Four short members tie the front edge of a robot's roof frame to the cross rail behind it, and hold up the electrics box. I need a design for one; 48 a year.

It stands fore and aft in the 100 mm between the two rails, which are 40 mm square, and is welded to both. Its top must not rise above theirs, because a solar module lies directly over it.

The box hangs against the underside. Its lid has two blind M6 nuts, 44 mm apart and placed evenly about the rib's middle. The screws have to go in from above before the module is laid. Nothing of them may stand proud afterwards.

The box weighs 22 kg; count on three times that over bumps, spread over all four ribs. The rib also passes leg loads between the rails.

A closed tube lets the screw heads disappear inside, so the module can lie flat on top. I saw 100 mm from 40 × 40 × 3 mm tube in 6061-T6, the same depth as the rails, so the welds run all round. On top and underneath they are ground flush, because the module and the box lie against those faces.

Each screw place has two holes in line. The top wall has a 13 mm hole, which passes the 10 mm head of an M6 cap screw and its key. The bottom wall has a 6.6 mm hole, and the head clamps on that wall.

At three times its weight the box pulls 22 × 9.81 × 3 = 650 N, or 81 N per screw, which is little for a 3 mm wall. The wall is there more for the leg loads and the welds.

Welding can shift a rib, so both walls are drilled afterwards, from a template of the box's nuts. Until then the tube would be shut, and its hot air would blow through the last of the weld. So a 4 mm vent is drilled through the top wall before welding, at the middle of one screw place, where the 13 mm hole later swallows it.

CAD program (OpenSCAD, mm):

```openscad
// Box rib.

$fn = 96;

LENGTH = 1700;
RAIL = 40;
RAIL_CORNER = 2;
HEAVY_WALL = 3;
EDGE_Y = (LENGTH - RAIL) / 2;
LEG_RAIL_PITCH = 200;
FRONT_LEG_RAIL_Y = [490, 490 + LEG_RAIL_PITCH];
RIB_LENGTH = EDGE_Y - FRONT_LEG_RAIL_Y[1] - RAIL;
RIB_BOLT_PITCH = 44;
RIB_ACCESS = 13;
RIB_ACCESS_DEPTH = 8;
CLEAR_M6 = 6.6;  // ISO 273 medium
eps = 0.01;

module box_section(w, h, wall, corner) {
    difference() {
        offset(r = corner)
            square([w - 2 * corner, h - 2 * corner], center = true);
        square([w - 2 * wall, h - 2 * wall], center = true);
    }
}

// Bolt clearance through the bottom wall, tool access through the top one.
module rib_holes() {
    for (s = [-1, 1])
        translate([s * RIB_BOLT_PITCH / 2, 0, 0]) {
            cylinder(d = CLEAR_M6, h = RAIL + 2, center = true);
            translate([0, 0, RAIL / 2 - RIB_ACCESS_DEPTH])
                cylinder(d = RIB_ACCESS, h = RIB_ACCESS_DEPTH + 1 + eps);
        }
}

module box_rib() {
    difference() {
        rotate([90, 0, 90])
            linear_extrude(RIB_LENGTH, center = true)
                box_section(RAIL, RAIL, HEAVY_WALL, RAIL_CORNER);
        rib_holes();
    }
}

box_rib();
```
